A compass module and a tilt sensor each hang under an underwater vehicle in a small dry housing. The cap that holds the module exists; this is the other half. It works at 200 m, under 2 N/mm².

Depths are from this part's mouth, which stops on the cap's 57 mm flange:

- The cap's plug is 49.9 mm across for 8.5 mm, then 47.94 mm to 18 mm. Its O-ring groove is 45 mm across, starts 13 mm deep and takes 2 mm cord.
- The cap has M4 screw holes 4.5 mm deep at 90° and 270°.
- The module is 34 mm across and ends 50 mm deep. A plug header behind it reaches 55 mm.
- The lead enters at the far end through an M12 gland with 9 mm of thread. A slack turn of thin wires must fit inside.
- Nothing magnetic near the compass.
- 24 a year.

Acetal suits both the sea and the compass: it doesn't corrode, needs no coating and isn't magnetic. I bore the cup from rod, 57.15 mm across to match the cap and 74 mm long.

The mouth is 50 mm for the first 9 mm, so the O-ring passes the screw holes untouched. A 3 mm slope then leads it onto a 48 mm seat, where the cord is squeezed by a quarter. The cup pushes straight on, so the wires inside don't twist, and two M4 screws hold it.

Behind the seat the bore is 46 mm. The floor lies 64 mm deep, 9 mm behind the plug header, and the slack turn of wire lies in that space.

The sealed wall is thinnest at the seat, 4.6 mm, where the stress is 2 × 28.6 / 4.6 = 12.4 MPa, about a fifth of acetal's yield. The floor is 10 mm thick, enough for the gland's 9 mm of thread. The gland sits 14 mm off centre.

The part in CadQuery (millimetres):

```python
"""Sensor can."""

from math import cos, radians, sin
import cadquery as cq

spigot = 18
cup_relief = 9
sensor_d = 57.15
sensor_length = 74
sensor_seat, sensor_bore, sensor_floor = 48, 46, 10  # the cans push on without turning
edge = 0.7
step_edge = 0.45


def polar(r, angle):
    return (r * cos(radians(angle)), r * sin(radians(angle)))


def push_on_cup(d, length, seat, bore, floor):
    """A cup with its mouth at z = 0."""
    # The O-ring passes the screw holes untouched, and a slope leads it onto its seat.
    relief_r, seat_r, bore_r = seat / 2 + 1, seat / 2, bore / 2
    seat_end = spigot + 2
    return (
        cq.Workplane("XZ")
        .polyline([
            (relief_r, 0),
            (d / 2, 0),
            (d / 2, length),
            (0, length),
            (0, length - floor),
            (bore_r, length - floor),
            (bore_r, seat_end + step_edge),
            (bore_r + step_edge, seat_end),
            (seat_r, seat_end),
            (seat_r, cup_relief + 3),
            (relief_r, cup_relief),
        ])
        .close()
        .revolve(360, (0, 0), (0, 1))
        .faces("<Z or >Z").edges().chamfer(edge)
    )


sensor_port = polar(14, 325)

can_holes = (
    cq.Workplane("XZ", origin=(0, 0, cup_relief / 2))
    .circle(4.5 / 2)
    .extrude(sensor_d, both=True)
)

result = (
    push_on_cup(sensor_d, sensor_length, sensor_seat, sensor_bore, sensor_floor)
    .faces(">Z").workplane(origin=(0, 0, sensor_length))
    .pushPoints([sensor_port])
    .hole(12, sensor_floor)
    .cut(can_holes)
)
```
